- Holds the swivelling ball joint through which a caravan's nose rests on its trolley.
- Datum: top of the 6061 aluminium plate it is joined to; the plate has an 8 mm drain hole on the axis.
- Ball centre at z 23.2 mm. The ball's housing is 47 mm across and 18 high, from 11.5 below that centre. The ball reaches below the housing, 26.4 mm wide there.
- On the housing lies a 47 mm ring, 15.5 high. Its groove, centred at z 40.2, takes the dog points of four M8 set screws, 8 mm long.
- The tower's collar, 51 mm across, has its underside 31 mm above the ball centre. It must tilt 15 degrees freely, then be stopped.
- Loads: 2,950 N down and 2.5 kN sideways at the ball; when the trolley rears, 18 kN down on one side of the rim and 15 kN lifting the housing.
- Rain; 2,000 a year.

It is welded to its 6061 plate, so it is 6061 too, turned from thick tube and cross-tapped in a jig.

Below its thread the bore is 47.2 mm, 0.2 more than the housing. Its floor lies at 11.7 mm, which puts the ball at the right height. Below the floor a 30 mm well clears the ball's end and leads rain to the drain.

The outside is 60 mm, which would leave a plain bore a wall of 6.4 mm for the four M8 threads at 40.2 mm up. These alone wouldn't hold the ring. Shared equally, the lift would put 3.75 kN on each screw, which bears in the wall over 8 x 4.75 mm: 99 MPa on average. But the 2 mm dog takes it 4.6 mm inside the thread's middle, and that lever adds 3,750 x 4.6 / (8 x 4.75² / 6), or about 575 MPa, at the thread's inner end. The peak of about 675 MPa is well over the 390 MPa or so at which 6061-T6 yields in bearing, and even that figure takes two diameters, 16 mm, from the hole's middle to the edge; the lift pushes the screws toward the rim, only 7 mm away. The wall would give way there when the trolley rears, and eight screws, at about 340 MPa, would still be too few.

So the bore has an M50 x 1.5 thread from the rim down to 27 mm up. The housing passes through it, and 2.7 mm is left below the ring for the thread to run out. The ring's designer is asked for the same thread outside, on the ring's lowest 6 mm, and for two slots in its top for a key; above the thread the ring stays 47 mm, clear of the set screws' shoulders. It is greased against the rain and screwed down on the housing before the tower's collar goes on. The 7 mm between rim and collar then lets a flat spanner hold the ball's stud. Over 6 mm of thread, counted as half metal, the lift shears the wall at 15,000 / (π x 50 x 6 / 2), or about 32 MPa, where 6061-T6 yields at about 160 MPa. The four set screws only lock the ring, in the 5 mm of wall outside the thread.

The height, 47.2 mm, makes the rim the tilt stop. At 15 degrees the collar's underside still clears the rim's outer edge by about 0.2 mm, and half a degree further it touches. The foot flares by 3 mm all round at the weld.

CAD program (build123d, mm):

```python
"""Socket."""

from build123d import *

BASE = (Align.CENTER, Align.CENTER, Align.MIN)
PLATE = 4.76  # stock 3/16 inch plate for 5 mm
DECK_Z = 160
SOCKET_D, SOCKET_TOP, SOCKET_BORE, SOCKET_BEAD, SOCKET_BEAD_R = 60, 212, 47.2, 3, 4.5  # the weld's fillet is a turned lip
SOCKET_Z = DECK_Z + PLATE
SET_SCREW_Z = 205
FOOT_Z = 176.5
SOCKET_H, SOCKET_FLOOR, SOCKET_WELL = SOCKET_TOP - SOCKET_Z, FOOT_Z - SOCKET_Z, 30
SOCKET_THREAD, SOCKET_THREAD_Z = 50, 27  # M50 x 1.5 for the ring, drawn at its full diameter; it takes the lift


def turned(*points):
    """The solid of a half section (radius, z) about z; a third number is the radius of an arc to that point."""
    with BuildPart() as p:
        with BuildSketch(Plane.XZ):
            with BuildLine():
                for start, end in zip(points, points[1:] + points[:1]):
                    RadiusArc(start[:2], end[:2], end[2]) if end[2:] else Line(start[:2], end)
            make_face()
        revolve(axis=Axis.Z)
    return p.part


r, bore, thread = SOCKET_D / 2, SOCKET_BORE / 2, SOCKET_THREAD / 2
with BuildPart() as p:
    add(turned((0, 0), (r + SOCKET_BEAD, 0), (r + SOCKET_BEAD, 0.6), (r, SOCKET_BEAD + 0.6, -SOCKET_BEAD_R), (r, SOCKET_H - 0.5), (r - 0.5, SOCKET_H), (thread + 0.5, SOCKET_H),
               (thread, SOCKET_H - 0.5), (thread, SOCKET_THREAD_Z), (bore, SOCKET_THREAD_Z), (bore, SOCKET_FLOOR), (0, SOCKET_FLOOR)))
    Cylinder(SOCKET_WELL / 2, SOCKET_FLOOR, align=BASE, mode=Mode.SUBTRACT)
    with Locations((0, 0, SET_SCREW_Z - SOCKET_Z)):
        Cylinder(4, SOCKET_D + 2, rotation=(90, 0, 0), mode=Mode.SUBTRACT)
        Cylinder(4, SOCKET_D + 2, rotation=(0, 90, 0), mode=Mode.SUBTRACT)

result = p.part
```
